Inductive switches, 16 mm across and rated to sense steel at 5 mm, tell a dispensing machine where its two long slides are, and each slide carries one target for them. The target's mounting face passes 3 mm from the switches' faces and has two M4 threads 90 mm apart along the travel, in a line 15 mm to one side of the switches' middle. Once a limit switch has responded it must go on seeing the target while the slide runs up to 55 mm further; 240 targets a year, in a hall with textile lint.

The switch reaches 5 mm on steel and less on other metals, so the target is mild steel, DC01. From 1.2 mm sheet it leaves 1.8 mm of air, well inside the range and still clear of lint and small errors.

It is a flat plate, 170 x 28 mm. The length keeps a limit switch covered far beyond the 55 mm of overrun. Across the travel it reaches from 7 mm on one side of the switches' middle to 21 mm on the other, where the screws are.

Their heads would not fit in the 1.8 mm gap, but 15 mm off the middle they pass beside the switch with about 3 mm to spare. The holes are 5.5 mm for M4, which lets the plate be shifted to set the switching point. It is laser cut, tumbled and powder coated.

CAD program (FreeCAD, mm):

```python
"""Sensor flag."""

import FreeCAD as App
import Part
from FreeCAD import Vector

UP = Vector(0, 0, 1)
SKIN = 1.2
FLAG_L, FLAG_YS, FLAG_SCREWS = 170, (-7, 21), [(-45, 15), (45, 15)]  # steel target, 1.8 from the sensors, which look at y = 0


def level(points, z):
    return [Vector(x, y, z) for x, y in points]


def rods(points, way, d, length):
    return [Part.makeCylinder(d / 2, length, p, way) for p in points]


part = Part.makeBox(FLAG_L, FLAG_YS[1] - FLAG_YS[0], SKIN, Vector(-FLAG_L / 2, FLAG_YS[0], 0))
corners = [e for e in part.Edges if e.BoundBox.ZLength > SKIN / 2]
part = part.makeFillet(2, corners)
part = part.cut(rods(level(FLAG_SCREWS, 0), UP, 5.5, SKIN))

result = part
Part.show(result)
```
